A toy robot of 370 g runs on two of these wheels, each carrying a soft tyre and housing a clutch that slips at 0.19 N·m. Measured outward along the axle from the robot's middle, the tyre spans 31.3 to 43 mm with a free bore of 49.5 mm and a recess of 53.4 mm in its first 1.1 mm; the hub has a 7 mm sleeve up to 42.1 mm, out of which its shaft stands to 42.5, and a notched ring of 11 mm radius from 36.5 to 40.1; two spring beams, 26 by 1.3 by 3.5 mm, press on that ring with their backs 13 mm from the axis and need their ends held from 11.5 mm outward; and a flat cover, 38 mm across and lying from 35 to 36.4 mm, takes two 2.3 × 6 mm screws 15.5 mm from the axis. The outside should look spoked yet let no hair in, and drops from 850 mm are expected; 200,000 a year.

A closed dome keeps hair out, so the spokes are only drawn. Ten tapered grooves, 1.1 mm deep in a 2.3 mm face, show as five twin spokes and leave 1.2 mm of wall behind them.

The rim is 50.6 mm across, 1.1 mm over the tyre's free bore, so the tyre grips by its stretch. With its draft the rim widens to 51 mm at the back, where a flange 1.1 mm high fills the tyre's recess and stops it from creeping toward the body.

Inside, a 7.1 mm bore runs on the hub's sleeve. When the clutch slips, each beam is pushed lengthwise with 0.19/(2 × 0.0105) = 9 N, so its ends sit in pockets with 1.2 mm walls. A thrust ring faces the notched ring, and two bosses take the cover's screws.

ABS is tough enough for drops and takes the thread-forming screws. All the seats open toward the robot, so an injection mould with a plain parting behind the flange makes the wheel.

The part in build123d (millimetres):

```python
"""Wheel about z, which points outward from the robot's middle. TYRE_X, SHAFT_X and CLUTCH_X are places along z."""

import math
from build123d import *

WALL = 1.6
THIN_WALL = 1.2  # round the ends of the spring beams, here called leaves
DRAFT = 1
LEAST_DRAFT = 0.7
CORNER_R, THIN_CORNER_R, ROOT_R = WALL / 2, THIN_WALL / 2, WALL / 4  # in the inside corners of walls, of thin walls, and at the roots of ribs and bosses
X = Vector(1, 0, 0)
Z = Vector(0, 0, 1)
FRONT = Plane.XZ  # half sections in x and z, revolved about z
PILOT_D = 1.84
BOSS_D = 4.8
LEAF_T = 1.3
LEAF_HALF = 13
LEAF_NOSE = 2.95
RIM_D = 50.6
TYRE_X = (31.3, 43)
DOME = [(46.3, 0), (45.5, 13), (43, RIM_D / 2)]  # z, radius
SPOKES = 5
SHAFT_X = (11, 42.5)
HUB_D = 7
CLUTCH_X = (35, 36.4, 40.2)  # the cover's back, its face, the floor of the leaves' seats
CLUTCH_R = 11
CLUTCH_NOTCH = 0.65
CLUTCH_PRELOAD = 0.3
CLUTCH_LEAF_R = CLUTCH_R - CLUTCH_NOTCH - CLUTCH_PRELOAD + LEAF_NOSE
CLUTCH_SEAT = 11.5
CLUTCH_SCREW_R = 15.5


def slope(degrees):
    return math.tan(math.radians(degrees))


def peg(start, way, d, length, draft=DRAFT):
    """A post or core pin, d across at its start, that narrows along its way; with a negative draft it widens."""
    plane = Plane(Vector(start), x_dir=way.cross(Vector(3, 4, 6)), z_dir=way)
    return Solid.make_cone(d / 2, d / 2 - length * slope(draft), length, plane) if draft else Solid.make_cylinder(d / 2, length, plane)


def pilot(start, way, depth):
    """The hole in which a screw forms its thread."""
    return peg(start, way, PILOT_D, depth, LEAST_DRAFT)


def faceted(rings):
    """A solid with flat sides through polygons of as many corners each."""
    sides = [[a[k - 1], a[k], b[k], b[k - 1]] for a, b in zip(rings, rings[1:]) for k in range(len(a))]
    return Solid(Shell([Face(Wire.make_polygon(corners)) for corners in (rings[0], rings[-1], *sides)])).fix()


def grown(points, by):
    """A polygon with its sides moved outward."""
    turn = math.copysign(by, by * sum(a[0] * b[1] - a[1] * b[0] for a, b in zip(points, [*points[1:], points[0]])))
    corners, moved = [Vector(u, v) for u, v in points], []
    for before, corner, after in zip([corners[-1], *corners], corners, [*corners[1:], corners[0]]):
        a, b = (corner - before).cross(Z).normalized(), (after - corner).cross(Z).normalized()
        moved.append(tuple(corner + (a + b) * (turn / (1 + a.dot(b))))[:2])
    return moved


def prism(points, plane, length, draft=0.0):
    """A polygon pushed along its plane's normal (against it for a negative length), narrowing by the draft."""
    rings = (points, 0), (grown(points, -abs(length) * slope(draft)), length)
    return faceted([[plane.from_local_coords((u, v, w)) for u, v in ring] for ring, w in rings])


def rib(u0, u1, v0, v1, plane, length, draft=DRAFT):
    return prism([(u0, v0), (u1, v0), (u1, v1), (u0, v1)], plane, length, draft)


def turned(profile, origin=(0, 0, 0), way=Z):
    """A profile of (station, radius) revolved about the line through origin. A third number rounds that corner."""
    origin, out = Vector(origin), -Z if abs(way.Z) < 0.5 else X
    corners = [(origin + way * s + out * r, fillets) for s, r, *fillets in profile]
    face = Face(Wire.make_polygon([corner for corner, _ in corners]))
    for corner, fillets in corners:
        if fillets:
            face = face.fillet_2d(*fillets, face.vertices().sort_by_distance(corner)[:1])
    return Solid.revolve(face, 360, Axis(origin, way))


def sharp_edges(shape, sense):
    """The edges at which faces meet sharply: inside corners (1), or outside ones (-1), which a room leaves as inside corners."""
    normals, sharp = {}, ShapeList()
    for face in shape.faces():
        for edge in face.edges():
            normal = face.normal_at(edge @ 0.5)
            if edge in normals and sense * normal.cross(edge % 0.5).dot(normals[edge]) > 0.05:
                sharp.append(edge)
            normals[edge] = normal
    return sharp


def pair(*shapes):
    """Features at +x, and their twins at -x."""
    return [*shapes, *(shape.mirror(Plane.YZ) for shape in shapes)]


def at_z(z):
    return Plane.XY.offset(z)


def dome(under):
    """Half the section of a wheel, up to so far under its face."""
    with BuildSketch() as profile:
        with BuildLine():
            ThreePointArc(*((r, x - under) for x, r in DOME))
            Polyline((RIM_D / 2, DOME[-1][0] - under), (RIM_D / 2 + 0.2, TYRE_X[0]), (0, TYRE_X[0]), (0, DOME[0][0] - under))
        make_face()
    return profile.sketch


def clutch_seats():
    """What stands inside a wheel: the hub's bearing and thrust ring, seats for the ends of both leaves, and the cover's bosses."""
    _, face, floor = CLUTCH_X
    back, front, end = CLUTCH_LEAF_R, CLUTCH_LEAF_R - LEAF_T - 0.1, LEAF_HALF + 0.05
    with BuildPart() as seats:
        add([turned([(floor, 0), (floor, HUB_D / 2 + 1.3), (46, HUB_D / 2 + 1.4), (46, 0)]), turned([(floor, CLUTCH_R - 2.2), (floor, CLUTCH_R - 1), (46, CLUTCH_R - 0.9), (46, CLUTCH_R - 2.3)])])
        add(pair(peg((CLUTCH_SCREW_R, 0, face), Z, BOSS_D, 9, -DRAFT)))
        for s in (1, -1):
            add(pair(rib(CLUTCH_SEAT, end + THIN_WALL, s * (front - THIN_WALL), s * (back + THIN_WALL), at_z(face), 9, -LEAST_DRAFT)))
            add(pair(rib(CLUTCH_SEAT - 0.3, end, s * front, s * (back - 0.04), at_z(floor), face - floor, -LEAST_DRAFT)), mode=Mode.SUBTRACT)
    return seats.part


inner, bore, flange = TYRE_X[0], RIM_D / 2 - WALL + 0.2, RIM_D / 2 + 1.3
with BuildPart() as spokes:
    with BuildSketch(at_z(42)):
        with PolarLocations(0, SPOKES):
            for s in (1, -1):
                Polygon(*[(4, s * 1), (22, s * 0.6), (22.8, s * 1.2), (22, s * 2), (9, s * 3.1), (7, s * 3.7), (4, s * 3.7)][::s], align=None)
        Circle(6.4)
        Circle(4.5, mode=Mode.SUBTRACT)
    extrude(amount=6)
    revolve(FRONT * dome(1.1), Axis.Z, mode=Mode.SUBTRACT)
with BuildPart() as room:
    with BuildSketch(FRONT) as profile:
        add(dome(2.3))
        Polygon((0, inner), (bore, inner), (bore - 15 * slope(1.3), inner + 15), (0, inner + 15), align=None, mode=Mode.INTERSECT)
        fillet(profile.vertices().sort_by(Axis.X)[-2], CORNER_R)
    revolve(axis=Axis.Z)
    add(clutch_seats(), mode=Mode.SUBTRACT)
    fillet(sharp_edges(room.part, -1).filter_by_position(Axis.Z, CLUTCH_X[2] + 1.5, DOME[0][0]), ROOT_R)
with BuildPart() as wheel:
    with BuildSketch(FRONT) as profile:
        add(dome(0))
        Polygon((0, inner), (flange, inner), (flange - 0.06, inner + 1.1), (0, inner + 1.1), align=None)  # behind the tyre
        fillet(profile.vertices().group_by(Axis.Y)[1].sort_by(Axis.X)[-2], THIN_CORNER_R)
    revolve(axis=Axis.Z)
    add(room.part, mode=Mode.SUBTRACT)
    add(spokes.part, mode=Mode.SUBTRACT)
    add([peg((0, 0, 43.9), Z, 5, 4, 0), peg((0, 0, SHAFT_X[1] + 0.2), -Z, HUB_D + 0.1, 3, 0), peg((0, 0, CLUTCH_X[2]), Z, HUB_D + 0.7, 0.4, 45)], mode=Mode.SUBTRACT)
    add(pair(pilot((CLUTCH_SCREW_R, 0, CLUTCH_X[1]), Z, 5.6)), mode=Mode.SUBTRACT)

result = wheel.part
```
